This piston drives the oil in the swing damper of an artificial knee, in a steel liner of 20 mm H7 bore, with up to 105 bar below it; 200 are made a year. Its top face, the datum, lies against the shoulder of an 8 mm rod with an M6 x 0.75 end, and from below a coil spring of 15.4 mm inside diameter pushes with up to 115 N. At the end of the outward stroke the liner's eight 1.5 mm ports are centred 4.45 mm below the datum; over the last 2.2 mm a split acetal ring (17 inside, 19.94 outside, 1.5 high) must make the oil leave through its gap, yet let it in freely on the way back, and the 17 x 1.5 mm O-ring must stay below the ports.

Bronze runs well in a steel liner, and all the working shapes are round, so the piston is turned from phosphor bronze.

The O-ring's groove lies 6 to 8 mm below the top, clear of the ports. A plain land of 1.5 mm at 19.94 mm diameter, turned to h7, backs the ring, so that 105 bar can't press it into a wide gap. Above the land the body steps down and leaves 0.6 mm of each port open at the stroke's end.

The split ring has a 2 mm groove, half a millimetre more than its height. On the outward stroke oil presses it on the lower face, and only its gap is open. On the way back it lifts; oil then passes inside it, over a 10 mm root, and through four 2.5 mm holes in the top flange.

A 14.9 mm spigot below centres the spring. Two holes in it take a pin spanner, and the yoke on the rod's other end is held against it, so nothing needs to grip the rod.

CAD program (CadQuery, mm):

```python
"""Piston. Heights run up the rod from the damper's lower pin, so the top face, the brief's datum, is at z = 66.3."""

import cadquery as cq

BORE = 20
ROD_THREAD = (6, 0.75)
LINER_TOP = 69.3
GUIDE_SPIGOT = 2
PISTON_H, PISTON_LAND, PISTON_GAP = 9, 1, 1  # the gap is left between the piston and the rod's guide above it when the knee is straight and its own stop ends the outward stroke
PISTON_D, PISTON_BACKING, PISTON_EDGE = BORE - 0.06, 1.5, 0.2  # the oil presses the O-ring against a close land of this length, with 0.12 of gap at most
SPRING_SPIGOT = (14.9, 2.5)  # diameter and height: it holds the spring clear of the bore
CUSHION_RING = (17, 19.94, 1.5)
CUSHION_LIFT = 0.5
CUSHION_FLANGE, CUSHION_ROOT, CUSHION_SEAT = (18.4, 1), 10, 19.4  # on the piston: above, inside and below the ring
CUSHION_HOLE, CUSHION_HOLES, CUSHION_PITCH = 2.5, 4, 13  # when the knee bends the ring lifts, and the oil passes inside it and through these
PISTON_TOP = LINER_TOP - GUIDE_SPIGOT - PISTON_GAP
KEY_HOLE, KEY_DEEP, KEY_PITCH = 2, 2.5, {"piston": 10, "end cap": 8, "cap": 20}  # holes for a pin spanner, and their spacing
GROOVE_W = 2
SLIDING_DEEP = 1.28


def groove(d, d_over, start, end):
    """A ring between two diameters and two heights."""
    return cq.Workplane("XY", origin=(0, 0, start)).circle(d_over / 2).circle(d / 2).extrude(end - start)


def plain(d, low, high, edge=0.3):
    """The profile of a round with both edges broken."""
    return [(d - 2 * edge, low), (d, low + edge), (d, high - edge), (d - 2 * edge, high)]


PISTON_LOW = PISTON_TOP - PISTON_H
PISTON_GROOVE = (BORE - 2 * SLIDING_DEEP, BORE, PISTON_LOW + PISTON_LAND, PISTON_LOW + PISTON_LAND + GROOVE_W)
CUSHION_GROOVE = (CUSHION_ROOT, BORE, PISTON_TOP - CUSHION_FLANGE[1] - CUSHION_LIFT - CUSHION_RING[2], PISTON_TOP - CUSHION_FLANGE[1])
PISTON_STEP = PISTON_GROOVE[3] + PISTON_BACKING + PISTON_EDGE  # with the knee straight it still leaves 0.6 of each port open
PISTON = [*plain(SPRING_SPIGOT[0], PISTON_LOW - SPRING_SPIGOT[1], PISTON_LOW, 0.6)[:2], (SPRING_SPIGOT[0], PISTON_LOW), *plain(PISTON_D, PISTON_LOW, PISTON_STEP, PISTON_EDGE)[:3],
          (CUSHION_SEAT, PISTON_STEP), (CUSHION_SEAT, CUSHION_GROOVE[2] + 0.5), (CUSHION_FLANGE[0], CUSHION_GROOVE[2] + 1), *plain(CUSHION_FLANGE[0], PISTON_LOW, PISTON_TOP)[2:]]

# (diameter, height) points, closed along the rod's hole
section = [(ROD_THREAD[0], PISTON[0][1]), *PISTON, (ROD_THREAD[0], PISTON_TOP)]
turned = (
    cq.Workplane("XZ")
    .polyline([(d / 2, z) for d, z in section])
    .close()
    .revolve(360, (0, 0), (0, 1))
    .cut(groove(*PISTON_GROOVE))
    .cut(groove(*CUSHION_GROOVE))
)

key_holes = (
    cq.Workplane("XY", origin=(0, 0, PISTON[0][1]))
    .rarray(KEY_PITCH["piston"], 1, 2, 1)
    .circle(KEY_HOLE / 2)
    .extrude(KEY_DEEP)
)
cushion_holes = (
    cq.Workplane("XY", origin=(0, 0, CUSHION_GROOVE[3]))
    .polarArray(CUSHION_PITCH / 2, 0, 360, CUSHION_HOLES)
    .circle(CUSHION_HOLE / 2)
    .extrude(CUSHION_FLANGE[1])
)

result = turned.cut(key_holes).cut(cushion_holes)
```
